- Large pulley of a belt drive that turns the hollow input of a robot's roll reducer.
- Datum: the end face of that input, a steel sleeve of 52 mm outside and 36 mm bore, with four M4 threads on a 44 mm circle. The sleeve's outside is free for 5 mm behind the end face.
- A cable tube of 31.75 mm, which doesn't turn with the input, passes through the middle and must not be touched.
- Belt: HTD 5M, 15 mm wide, running from 2.6 to 17.6 mm in front of the datum.
- The motor's pulley has 24 teeth and must turn 1.5 times as fast. Its only rim is on the side away from the reducer. The belt has to slip on straight.
- Peak torque 4 N m at 3,100 rpm.
- Radial room: 36 mm from the axis.
- 300 a year.

The ratio asks for 24 × 1.5 = 36 teeth, which gives a tip diameter of 56.16 mm. The belt pull is only 4 / 0.0286 = 140 N, so aluminium 6061-T6 serves.

The pulley has one rim, on the reducer's side. With the motor pulley's rim on the other side, the belt is held both ways and still goes on straight. The rim is 63 mm across, 1.7 mm above the belt's back, and stays inside the 36 mm room. The teeth are 18 mm long for the 15 mm belt.

A 52 mm pilot, 3 mm deep, centres the pulley on the sleeve. Four M4 screws pass through its length. The 36 mm bore leaves 2.1 mm round the cable tube. The thinnest place is the 1.75 mm between a screw hole and the bore. Toward the teeth 2.0 mm is left, as each hole lies under a tooth and not under a gap.

It is turned on a stub, which holds it while the teeth are milled. The pilot is bored last.

CAD program (CadQuery, mm):

```python
"""Roll pulley. z = 0 is its back face, on the reducer's side; the datum, the sleeve's end face, lies at z = 3, and +z points to the front."""

import math
import cadquery as cq

CLEARANCE = {3: 3.4, 4: 4.5, 5: 5.5, 6: 6.6, 8: 9, 10: 11, 12: 13.5, 16: 18}

BELT_PITCH = 5
PITCH_LINE = 0.57
ROLL_PULLEY_TEETH = 36
PULLEY_LENGTH = 18
TOOTH_GAP = (3.2, 2.2)
ROLL_PULLEY_TIP = round(ROLL_PULLEY_TEETH * BELT_PITCH / math.pi - 2 * PITCH_LINE, 2)
ROLL_INPUT, ROLL_PULLEY_RIM = (52, 36, -38), 5  # the roll reducer's hollow input: outside, bore, and its end in the reducer's own frame (not used here)

end = ROLL_PULLEY_RIM + PULLEY_LENGTH
lead = 0.3
rim, tip = 63 / 2, ROLL_PULLEY_TIP / 2
pilot, inner = ROLL_INPUT[0] / 2, ROLL_INPUT[1] / 2
pilot_depth = 3

# Half section: radius, z
pulley = (
    cq.Workplane("XZ")
    .polyline(
        [
            (pilot + lead, 0),
            (rim - lead, 0),
            (rim, lead),
            (rim, ROLL_PULLEY_RIM - lead),
            (rim - lead, ROLL_PULLEY_RIM),
            (tip, ROLL_PULLEY_RIM),
            (tip, end - lead),
            (tip - lead, end),
            (inner + lead, end),
            (inner, end - lead),
            (inner, pilot_depth),
            (pilot, pilot_depth),
            (pilot, lead),
        ]
    )
    .close()
    .revolve(360, (0, 0), (0, 1))
)

# HTD 5M gaps, down to the pulley's rim
width, depth = TOOTH_GAP
gaps = (
    cq.Workplane("XY", origin=(0, 0, ROLL_PULLEY_RIM))
    .polarArray(tip - depth + width, 0, 360, ROLL_PULLEY_TEETH)
    .slot2D(2 * width, width)
    .extrude(PULLEY_LENGTH)
)

# A bolt circle, which straddles the axes
holes = (
    cq.Workplane("XY")
    .polarArray(44 / 2, 45, 360, 4)
    .circle(CLEARANCE[4] / 2)
    .extrude(end)
)

result = pulley.cut(gaps).cut(holes)
```
